The bracket holds a drone's camera yoke on rubber dampers at the nose. Heights z are from the top of the lower deck, y is forward from the body centre, in mm.

- It stands between two decks 28 apart, on M3 bolts at x ±24, y 40.5.
- Four dampers, 8 across and 8 long with M3 threads 3.6 deep, sit at x ±13, z 4.5 and 21.5. Their rear faces are at y 49.
- The yoke is 3 thick, its back at y 57, with a 16.5 hole at x 0, z 13.
- The dampers and all that passes to the yoke go through a window in the drone's shell, 36 wide about x 0 and open up to z 27.
- On a hard landing the camera and its mount pull down with 35 N, 74 ahead of the dampers' rear faces.
- Leads with plugs 9 wide and 4 high must pass to the camera without chafing on the yoke.
- If the rubber tears, the camera must stay on the aircraft.
- 50 a year.

Two needs meet at the yoke's hole: passing the leads and keeping the camera. One tube does both. It is 14 mm outside, so the yoke can move 1.25 mm all round before it touches, and its 10 mm bore passes the plugs. Chamfers at both mouths spare the leads. A groove 12 mm in diameter near the tip takes a 23 mm retaining clip, too big for the yoke's hole and about 1.6 mm ahead of it.

A hard landing makes 35 x 0.074 = 2.6 N m, or 150 N on each row of dampers, 17 mm apart. Half of the moment twists each side of the wall, 26 x 3 mm, to about 18 MPa, which PA12 takes. An M3 x 6 screw still has 3 mm of thread in the damper. Two 7.5 mm columns take the deck bolts, so tightening them does not bend the wall.

Wall, columns and grooved tube come out as one piece in sintered PA12, with no tooling for 50 a year.

The model, in CadQuery:

```python
"""Nose bracket. Carries the yoke's dampers. Its tube takes the leads and their plugs through the yoke, and a clip on it keeps the yoke if the rubber tears."""

import cadquery as cq

M3_CLEAR = 3.4
NOSE_WINDOW_H = 27
DECK_GAP = 28
NOSE_BOLTS = [(side * 24, 40.5) for side in (-1, 1)]
KEEPER_CLIP = (12, 23, 1.3)
TILT_Z = 13
DAMPER_H = 8
YOKE_DAMPERS = [(sx * 13, TILT_Z + sz * 8.5) for sx in (-1, 1) for sz in (-1, 1)]
YOKE_BACK = 57
YOKE_T = 3
KEEPER_D, KEEPER_BORE, KEEPER_GROOVE, KEEPER_END = 14, 10, YOKE_BACK + YOKE_T + 1.5, 65.5  # a tube through the yoke, clear of it
NOSE_FACE, NOSE_WALL = YOKE_BACK - DAMPER_H, 3


def mirrored(half):
    """A closed outline from its half at +x."""
    return half + [(-x, y) for x, y in reversed(half) if x]


def turned(outline):
    """A solid turned about the tube's axis, from its (radius, y) outline."""
    return (
        cq.Workplane("XY", origin=(0, 0, TILT_Z))
        .polyline(outline)
        .close()
        .revolve(360, (0, 0, 0), (0, 1, 0))
    )


back = NOSE_FACE - NOSE_WALL
groove_end = KEEPER_GROOVE + KEEPER_CLIP[2] + 0.2

posts = cq.Workplane("XY").pushPoints(NOSE_BOLTS).circle(7.5 / 2).extrude(DECK_GAP)
wall = (
    cq.Workplane("XY")
    .polyline(mirrored([(17.4, NOSE_FACE), (25.5, 43.5), (21.5, 41), (16.4, back)]))
    .close()
    .extrude(NOSE_WINDOW_H - 1)
)
tube = turned([
    (0, NOSE_FACE),
    (KEEPER_D / 2, NOSE_FACE),
    (KEEPER_D / 2, KEEPER_GROOVE),
    (KEEPER_CLIP[0] / 2, KEEPER_GROOVE),
    (KEEPER_CLIP[0] / 2, groove_end),
    (KEEPER_D / 2, groove_end),
    (KEEPER_D / 2, KEEPER_END),
    (0, KEEPER_END),
])

bolt_holes = cq.Workplane("XY").pushPoints(NOSE_BOLTS).circle(M3_CLEAR / 2).extrude(DECK_GAP)
damper_holes = (
    cq.Workplane("XZ", origin=(0, NOSE_FACE, 0))
    .pushPoints(YOKE_DAMPERS)
    .circle(M3_CLEAR / 2)
    .extrude(NOSE_WALL)
)
# the bore, with a chamfer at each mouth
bore = turned([
    (0, back),
    (KEEPER_BORE / 2 + 1, back),
    (KEEPER_BORE / 2, back + 1),
    (KEEPER_BORE / 2, KEEPER_END - 0.6),
    (KEEPER_BORE / 2 + 0.6, KEEPER_END),
    (0, KEEPER_END),
])

result = posts.union(wall).union(tube).cut(bolt_holes).cut(damper_holes).cut(bore)
```
